A satellite antenna of 45 g stands on a thin mast above a drone's arm, away from the power leads, and needs a foot on that arm. The arm is a level aluminium tube of 40 mm. The mast is a 4 mm rod, 89 mm long, upright over the tube's axis, with its top 111 mm above that axis; the antenna's middle is at about 120 mm. A rubber grommet and a hose ring leave 13.4 mm of free tube. The mast must be set upright at assembly and stay so under 10 g of vibration. Two a machine, 6,000 a year.

Seen along the arm, a ring, a post for the mast and a pinch lug share one outline, so it is laser-cut from 12 mm plate, which fits the 13.4 mm gap. Only three holes remain to be drilled in a jig. A casting tool for 6,000 small pieces would buy nothing more.

The ring has a 40.3 mm bore and a wall of about 2.9 mm, thin enough to close on the tube. A 3 mm slit runs through a lug at the side, where an M3 screw is driven from above. At 10 g the antenna twists the ring with 4.4 N × 0.12 m = 0.53 N m. A screw force of 1 kN gives at least 0.15 × 2 × 1,000 × 0.02 = 6 N m of friction.

The post rises to 33 mm and takes the mast in a reamed hole, 4.1 mm wide and 11 mm deep. That leaves a 0.05 mm film for glue all round.

CAD program (FreeCAD, mm):

```python
"""Mast clamp."""

import math

import FreeCAD as App
import Part
from FreeCAD import Vector

CLEAR = {3: 3.4, 4: 4.5, 5: 5.5}
TUBE_D = 40
TUBE_R = TUBE_D / 2
MAST_D = 4
MAST_FOOT = 22
MAST_CLAMP_W = 12
MAST_SLIT = 3
DOWN = Vector(0, 0, -1)


def point(y, z):
    return Vector(-MAST_CLAMP_W / 2, y, z)


def polar(radius, angle, y=0, z=0):
    a = math.radians(angle)
    return point(y + radius * math.cos(a), z + radius * math.sin(a))


def line(start, end):
    return Part.LineSegment(start, end).toShape()


def arc(start, middle, end):
    return Part.Arc(start, middle, end).toShape()


def mast_clamp_section():
    outer = TUBE_R + 3
    bore = TUBE_R + 0.15
    slit = MAST_SLIT / 2
    top = MAST_FOOT + 11
    lug_y = -math.sqrt(outer**2 - 6**2)
    post_z = math.sqrt(outer**2 - 4.5**2)
    bore_y = -math.sqrt(bore**2 - slit**2)

    edges = [
        # upper lug
        line(point(bore_y, slit), point(-30.5, slit)),
        line(point(-30.5, slit), point(-30.5, 5)),
        arc(point(-30.5, 5), polar(1, 135, -29.5, 5), point(-29.5, 6)),
        line(point(-29.5, 6), point(lug_y, 6)),
        arc(point(lug_y, 6), polar(outer, 135), point(-4.5, post_z)),
        # mast socket
        line(point(-4.5, post_z), point(-4.5, top - 1.5)),
        arc(point(-4.5, top - 1.5), polar(1.5, 135, -3, top - 1.5), point(-3, top)),
        line(point(-3, top), point(3, top)),
        arc(point(3, top), polar(1.5, 45, 3, top - 1.5), point(4.5, top - 1.5)),
        line(point(4.5, top - 1.5), point(4.5, post_z)),
        arc(point(4.5, post_z), polar(outer, -45), point(lug_y, -6)),
        # lower lug
        line(point(lug_y, -6), point(-29.5, -6)),
        arc(point(-29.5, -6), polar(1, 225, -29.5, -5), point(-30.5, -5)),
        line(point(-30.5, -5), point(-30.5, -slit)),
        line(point(-30.5, -slit), point(bore_y, -slit)),
        # tube bore
        arc(point(bore_y, -slit), polar(bore, 0), point(bore_y, slit)),
    ]
    return Part.Face(Part.Wire(edges))


clamp = mast_clamp_section().extrude(Vector(MAST_CLAMP_W, 0, 0))

# reamed mast hole with its drill point
ream_d = MAST_D + 0.1
drill_d = ream_d - 0.2
clamp = clamp.cut(Part.makeCylinder(ream_d / 2, 11, Vector(0, 0, MAST_FOOT + 11), DOWN))
clamp = clamp.cut(Part.makeCone(drill_d / 2, 0.005, 0.3 * drill_d, Vector(0, 0, MAST_FOOT), DOWN))

# M3 clamping screw: clearance above the slit, thread below it
clamp = clamp.cut(Part.makeCylinder(CLEAR[3] / 2, 5, Vector(0, -26.5, 6), DOWN))
clamp = clamp.cut(Part.makeCylinder(3 / 2, 6.5, Vector(0, -26.5, -MAST_SLIT / 2), DOWN))

result = clamp
Part.show(result)
```
